- Closes the dry valve and electronics box of an underwater crawler, 60 a year.
- Box: 650 × 444 mm outside. Its flange has an opening of 570 × 364 mm.
- Eighteen M10 threads, measured from the box's centre: x = ±60, ±180 and ±300 at y = ±200, and x = ±300 at y = -100, 0 and 100.
- A flat rubber gasket lies on the flange, with a 16 mm steel spacer round each screw that the lid is drawn down on.
- Water presses from outside with 0.098 MPa at 10 m. From inside at most 0.035 MPa, where a relief valve opens.
- Crews open it for service and set things down on it.

A flat plate is the simplest thing to seal, and outside pressure helps by pushing it onto the gasket. The question is thickness. Taken as simply supported on the 400 × 600 mm screw lines, 8 mm sees 0.487 × 0.098 × 400²/8² = 119 MPa and bows about 2 mm. At 5 mm it would be 305 MPa and 8 mm of bow. So it is 8 mm in S355, with three times the strength needed.

From inside, 0.035 MPa lifts with 8.4 kN, or 470 N a screw, which is little for M10.

It is laser-cut to the box's own 650 × 444 mm, with 3 mm corner radii. The eighteen holes are 11 mm, so the screws still start when the threads, tapped from a jig after welding, lie slightly off.

The part in build123d (millimetres):

```python
"""Lid."""

from build123d import *

SIDES = (-1, 1)


def grid(xs, ys):
    return [(x, y) for x in xs for y in ys]


def both(*values):
    return [s * v for v in values for s in SIDES]


BODY_L = 650
BODY_W = 444
LID_T = 8
LID_SCREW_X, LID_SCREW_Y = 300, 200
LID_SCREWS = grid([LID_SCREW_X * k / 5 for k in range(-5, 6, 2)], both(LID_SCREW_Y)) + grid(both(LID_SCREW_X), [LID_SCREW_Y * k / 2 for k in (-1, 0, 1)])


def circles(points, d):
    with BuildSketch() as sketch:
        with Locations(*points):
            Circle(d / 2)
    return sketch.sketch


with BuildPart() as part:
    with BuildSketch():
        RectangleRounded(BODY_L, BODY_W, 3)
        add(circles(LID_SCREWS, 11), mode=Mode.SUBTRACT)
    extrude(amount=LID_T / 2, both=True)

result = part.part
```
